Body-side half of a drone arm's folding hinge. Axes in mm from the point on the arm's axis beside the pin: x outward, y sideways.

- Inner arm: tube 34.9 across, ending at x = -12, with 3.3 holes through it upright and sideways at x = -53 and -25.
- Pin: 6 across, upright, at y = -26. Its head and a nut on disc springs squeeze the fork with 1200 N.
- Moving half: its knuckle, with washers, is 35.7 high on the pin. Its 35 tube starts at x = 8 and swings out toward -y, by 130°, then must stop. Its stop face is radial to the pin, reaches 7.5 from the pin's axis and lies 40° from +x toward -y when open.
- Lock sleeve: screws over both halves from the outer end and seats at x = 8. Thread 43 over its crests, 40 at the root, pitch 5.5, six turns from x = 11. The moving half carries the thread below y = -12.
- A 9 mm bundle of leads passes through and bends with the fold.
- Load: 130 N upward at x = 395.
- Mud, spray; 4,000 a year.

A socket, a fork and part of a thread in one light piece, 4,000 times a year, call for moulding: PA6-GF30, with one slide for the fork and one for the socket. Tube bore, rivet holes and pin bore are machined afterwards, as they must line up.

The 40 mm body grips 50 mm of the inner tube. Flat pads, 0.4 mm high, surround the rivet holes. The fork's slide starts at x = -19, 1 mm behind the lugs: from x = -26 it would take off most of the pad at x = -25 on the pin's side, and the rivet's head would sit askew. Beyond x = 8 the body becomes a tongue, a little over half round, on the side away from the pin. The outer tube lies in this trough when open and swings out freely. The tongue carries the thread's ridges, so the sleeve takes the 51 N m of bending and the pin only guides the fold and holds it by friction. Its root is rounded to 1.6 mm, where stress gathers.

A 46 mm collar stops the sleeve. The fork's lugs are about 6 mm thick at the pin and pocketed elsewhere, leaving ribs. A block inside the fork stops the fold at 130°. The 28 mm cable way is countersunk where the leads slide.

The model, in FreeCAD:

```python
"""Fixed half."""

import math
import FreeCAD as App
import Part
from FreeCAD import Vector

PIN_Y = -26
FOLD = 130  # the motor then stands 5 mm off the next hinge, which it would meet at 131 degrees
DRAFT = 1
RIVET_HOLE = 3.3
TUBE_D = 35
HINGE_D, HINGE_BACK, HINGE_SEAT, HINGE_FLOOR = 40, -62, -12, -5.6
HINGE_RIVETS, HINGE_PAD = (-53, -25), 20.4
COLLAR_D, COLLAR_BACK, SPLIT = 46, -4, 8
LUG_BACK, LUG_R, LUG_Z, FORK_Z = -18, 7.4, 24, 17.65
TONGUE_END = 55
TONGUE_EDGE = -6
TONGUE_ROOT_R = 1.6
THREAD_D = 43
THREAD_ROOT = 40
PITCH = 5.5
THREAD_TURNS = 6
THREAD_START = 11
THREAD_CREST = 1.4
KNUCKLE_R = 5.5
HEEL_ANGLE = -40
CABLE_BORE = 25
CABLE_CHAMFER = 1.5
PIVOT_D = 6

ORIGIN, X, Y, Z = Vector(0, 0, 0), Vector(1, 0, 0), Vector(0, 1, 0), Vector(0, 0, 1)


def tan(angle):
    return math.tan(math.radians(angle))


def polar(r, angle):
    return r * math.cos(math.radians(angle)), r * math.sin(math.radians(angle))


def outline(points, rounds):
    """A closed wire through the points; rounds: {index of the corner: radius}."""
    points = [Vector(*p) for p in points]
    count = len(points)
    corners = []
    for i, p in enumerate(points):
        if i in rounds:
            radius = rounds[i]
            a = (points[i - 1] - p).normalize()
            b = (points[(i + 1) % count] - p).normalize()
            half_angle = a.getAngle(b) / 2
            middle = (a + b).normalize()
            reach = radius / math.tan(half_angle)
            corners.append((p + a * reach, p + middle * (radius / math.sin(half_angle) - radius), p + b * reach))
        else:
            corners.append((p,))
    edges = []
    for i, corner in enumerate(corners):
        if len(corner) == 3:
            edges.append(Part.Arc(*corner).toShape())
        edges.append(Part.LineSegment(corner[-1], corners[(i + 1) % count][0]).toShape())
    return Part.Wire(edges)


def turned(points, rounds={}):
    """A solid of revolution about x from (radius, place along the axis); rounds: {index of the corner: radius}."""
    profile = outline([(x, -radius, 0) for radius, x in points], rounds)
    return Part.Face(profile).revolve(ORIGIN, X, 360)


def boss(d, z0, z1, draft=DRAFT):
    """A drafted post from z0 to z1, d across at z1."""
    return Part.makeCone(d / 2 + (z1 - z0) * tan(draft), d / 2, z1 - z0, Vector(0, 0, z0))


def thread_turn():
    """One turn of the hinge's trapezoidal ridge about x."""
    root, crest = THREAD_ROOT / 2 - 0.4, THREAD_D / 2
    tip = THREAD_CREST / 2
    foot = tip + (crest - root) * tan(30)
    path = Part.Wire(Part.makeHelix(PITCH, PITCH, root).Edges)
    profile = Part.makePolygon([Vector(root, 0, -foot), Vector(crest, 0, -tip), Vector(crest, 0, tip),
                                Vector(root, 0, foot), Vector(root, 0, -foot)])
    return path.makePipeShell([profile], True, True).rotated(ORIGIN, Y, 90)


def ridges(angle, y0, y1):
    """The thread's ridges between y0 and y1, each turn starting at that angle about the arm."""
    turn = thread_turn().rotated(ORIGIN, X, angle).translated(Vector(THREAD_START + PITCH * angle / 360, 0, 0))
    ridge = turn.common(Part.makeBox(200, y1 - y0, 100, Vector(-100, y0, -50)))
    return [ridge.translated(Vector(k * PITCH, 0, 0)) for k in range(THREAD_TURNS)]


def lug_plan(inset=0, z=0, round_step=False):
    """The lug's outline at height z, with every side moved in by inset; round_step rounds the inner corner by as much."""
    slope = -9 / (LUG_BACK + 3)
    right, left, step = LUG_R - inset, LUG_BACK + inset, -3 + inset
    top, bottom = 4 - inset, PIN_Y - LUG_R + inset
    drop = inset * math.hypot(1, slope)
    rounds = {4: 4 - inset, 5: LUG_R - inset}
    if round_step:
        rounds[2] = inset
    return outline([(right, top, z), (step, top, z), (step, slope * (step + 3) - drop, z),
                    (left, slope * (left + 3) - drop, z), (left, bottom, z), (right, bottom, z)], rounds)


def drafted_lug():
    """The lug, drafted both ways from z = 0; its inner corner is round above and sharp below."""
    waist = 10  # a height at which the barrel and the fork's room leave none of the lug's sides
    inset, waist_inset = LUG_Z * tan(DRAFT), waist * tan(DRAFT)
    upper = Part.makeLoft([lug_plan(waist_inset, waist, True), lug_plan(inset, LUG_Z, True)], True, True)
    middle = Part.makeLoft([lug_plan(), lug_plan(waist_inset, waist)], True, True)
    lower = Part.makeLoft([lug_plan(), lug_plan(inset, -LUG_Z)], True, True)
    return upper.multiFuse([middle, lower])


def fork_room():
    """What the side core leaves free for the moving half: the trough of the tongue and the fork, less the fold stop."""
    flare = 60 * tan(0.6)
    x = LUG_BACK - 1  # behind the lugs, but short of the rivet's pad
    top, bottom = Vector(x, 0, FORK_Z), Vector(x, 0, -FORK_Z)
    arc = Part.Arc(bottom, Vector(x, FORK_Z, 0), top).toShape()
    sides = Part.makePolygon([top, Vector(x, -60, FORK_Z + flare), Vector(x, -60, -FORK_Z - flare), bottom])
    room = Part.Face(Part.Wire([arc] + sides.Edges)).extrude(Vector(100, 0, 0))
    stop = [Vector(0, PIN_Y, -30) + Vector(*polar(r, HEEL_ANGLE - FOLD)) for r in (KNUCKLE_R + 0.8, 9)]
    heel = Part.makePolygon([Vector(HINGE_FLOOR, 25, -30), stop[0], stop[1], Vector(-9.4, -9, -30),
                             Vector(-9.4, 25, -30), Vector(HINGE_FLOOR, 25, -30)])
    return room.cut(Part.Face(heel).extrude(Vector(0, 0, 60)))


def fixed_half_moulding():
    """The half before machining; the slide's core in the socket, which leaves stock for the tube's bore, is not drawn."""
    r, collar = HINGE_D / 2, COLLAR_D / 2

    pocket = Part.Face(lug_plan(2)).extrude(Vector(0, 0, 3))
    ribs = [Part.makeCylinder(LUG_R, 3, Vector(0, PIN_Y, 0))]
    for angle in (122, 151, 180):
        rib = Part.makeBox(40, 1.4, 3, Vector(0, -0.7, 0))
        ribs.append(rib.rotated(ORIGIN, Z, angle).translated(Vector(0, PIN_Y, 0)))
    ribs.append(Part.makeBox(1.4, 60, 3, Vector(1.6 - 0.7, -30, 0)))
    for rib in ribs:
        pocket = pocket.cut(rib)

    half = turned([(0, HINGE_BACK), (r - 0.8, HINGE_BACK), (r, HINGE_BACK + 0.8), (r, COLLAR_BACK), (collar, COLLAR_BACK + 0.5), (collar, SPLIT - 0.1), (r, SPLIT),
                   (r, TONGUE_END - 3), (r - 1.2, TONGUE_END - 0.2), (FORK_Z - 1, TONGUE_END), (0, TONGUE_END)], {6: TONGUE_ROOT_R})
    half = half.multiFuse(ridges(-90, TONGUE_EDGE - 1, 30))
    below = Part.makeBox(60, 40, 60, Vector(SPLIT, TONGUE_EDGE - 40, -30))
    below = below.makeFillet(TONGUE_ROOT_R, [e for e in below.Edges if e.BoundBox.ZLength > 1])
    half = half.cut(below)

    # behind the fold stop the room is cut from the lugs alone, and the hinge's barrel stays whole
    room = fork_room()
    behind = Part.makeBox(40, 100, 100, Vector(-49, -80, -50))
    lug = drafted_lug().cut(room.common(behind))

    pads = [boss(8.4, r - 2, HINGE_PAD, 30).rotated(ORIGIN, X, a).translated(Vector(x, 0, 0))
            for x in HINGE_RIVETS for a in range(0, 360, 90)]
    half = half.multiFuse([lug] + pads)
    for z in (LUG_Z - 3, -LUG_Z):
        half = half.cut(pocket.translated(Vector(0, 0, z)))
    return half.cut(room.cut(behind)).removeSplitter()


half = fixed_half_moulding()
r, way = TUBE_D / 2, CABLE_BORE / 2 + 1.5
half = half.cut(turned([(0, HINGE_BACK), (r + 0.5, HINGE_BACK), (r, HINGE_BACK + 0.5), (r, HINGE_SEAT), (way, HINGE_SEAT + (r - way) / tan(59)),
                        (way, HINGE_FLOOR - CABLE_CHAMFER), (way + CABLE_CHAMFER, HINGE_FLOOR), (0, HINGE_FLOOR)]))
for x in HINGE_RIVETS:
    half = half.cut(Part.makeCylinder(RIVET_HOLE / 2, 50, Vector(x, 0, -25), Z))
    half = half.cut(Part.makeCylinder(RIVET_HOLE / 2, 50, Vector(x, -25, 0), Y))
half = half.cut(Part.makeCylinder(PIVOT_D / 2, 60, Vector(0, PIN_Y, -30)))

result = half
Part.show(result)
```
